The electromagnet of a motor's holding brake needs a body that carries flux, coil and springs. Datum: pole face, z = 0, positive away from the armature; angles from +x.

- Armature: 66.5 mm outside, 21 mm bore, pulled across 0.2 mm against 126 N.
- Springs: six, 5 mm across, 21 N each at 10.2 mm length, on radius 29.5 at 0° and every 60°, pressing on the armature.
- Coil on its bobbin: 34.2 mm bore, 51.8 mm outside, 11.4 mm long, potted in. Its leads run out at 330° to a plug on radius 29.5, 4 mm along the radius and 5.6 mm across it, its foot potted in 4.5 mm deep.
- Housing: 67 mm seat, 3 mm deep, against a wall at z = 15.8. M3 screws from the wall enter 5.5 mm on radius 29.5 at 30°, 150°, 270°; a 4 mm dowel at 210°.
- A fixed plate is screwed on from the pole side at the same three places, 5.2 mm deep.
- Shaft through the middle: 14 mm.
- 12,000 a year.

Flux needs solid iron, so the body is turned from S235 bar, then milled and zinc plated.

The coil's well is 34 to 52 mm across and 12.5 mm deep, which leaves 1.1 mm over the bobbin for resin. Its floor is 3.3 mm thick. Pulling 126 N takes about 0.35 mWb, and where the floor meets the inner pole that is 1.0 T through 352 mm², well below saturation.

Six spring pockets, 5.2 mm wide and 10 mm deep, share the outer pole with everything else on radius 29.5. Screws, dowel and lead slot fall in the gaps between them. The wall between pocket and well is only 0.9 mm, which the milling must respect.

Each M3 thread runs right through, so one hole takes a housing screw from behind and a plate screw from the front, with about 5 mm between their tips. The 18 mm bore clears the shaft by 2 mm.

The model, in build123d:

```python
"""Magnet body."""

from math import cos, radians, sin
from build123d import *

LEAD_IN = 0.5
DOWEL_SEAT = 4.1
BRAKE_D = 67
BRAKE_PLAY = 0.05
YOKE_L = 15.8
YOKE_BORE = 18
WELL_ID, WELL_D, WELL_L, LEAD_ANGLE, LEAD_SLOT_W, LEAD_SLOT_L = 34, 52, 12.5, 330, 6, 4.5
BRAKE_R, BRAKE_ANGLE, SPRINGS, SPRING_POCKET, SPRING_POCKET_L = 29.5, 30, 6, 5.2, 10
BRAKE_DOWEL_ANGLE = 210


def polar(r, angle):
    return r * cos(radians(angle)), r * sin(radians(angle))


def section(points, rounds=()):
    """Half section of a round piece, from (radius, z) corners; rounds are (corner's number, radius)."""
    with BuildSketch(Plane.XZ) as sketch:
        with BuildLine():
            Polyline(*points, close=True)
        make_face()
        for corner, radius in rounds:
            fillet(sketch.vertices().sort_by_distance((*points[corner], 0))[0], radius)
    return sketch.sketch


def tube(inner, outer, length, edge=0):
    """Half section of a ring that stands on z = 0, with its edges broken."""
    a, b = inner / 2, outer / 2
    if not edge:
        return section([(a, 0), (b, 0), (b, length), (a, length)])
    return section([(a + edge, 0), (b - edge, 0), (b, edge), (b, length - edge), (b - edge, length), (a + edge, length), (a, length - edge), (a, edge)])


with BuildPart() as part:
    revolve(tube(YOKE_BORE, BRAKE_D - BRAKE_PLAY, YOKE_L, LEAD_IN), Axis.Z)
    revolve(tube(WELL_ID, WELL_D, WELL_L), Axis.Z, mode=Mode.SUBTRACT)
    with BuildSketch(), PolarLocations((WELL_ID + WELL_D) / 4, 1, LEAD_ANGLE):
        Rectangle(BRAKE_D / 2, LEAD_SLOT_W, align=(Align.MIN, Align.CENTER))
    extrude(amount=LEAD_SLOT_L, mode=Mode.SUBTRACT)
    with PolarLocations(BRAKE_R, SPRINGS):
        Hole(SPRING_POCKET / 2, SPRING_POCKET_L)
    with PolarLocations(BRAKE_R, 3, BRAKE_ANGLE):
        Hole(3 / 2)
    with Locations(polar(BRAKE_R, BRAKE_DOWEL_ANGLE)):
        Hole(DOWEL_SEAT / 2)

result = part.part
```
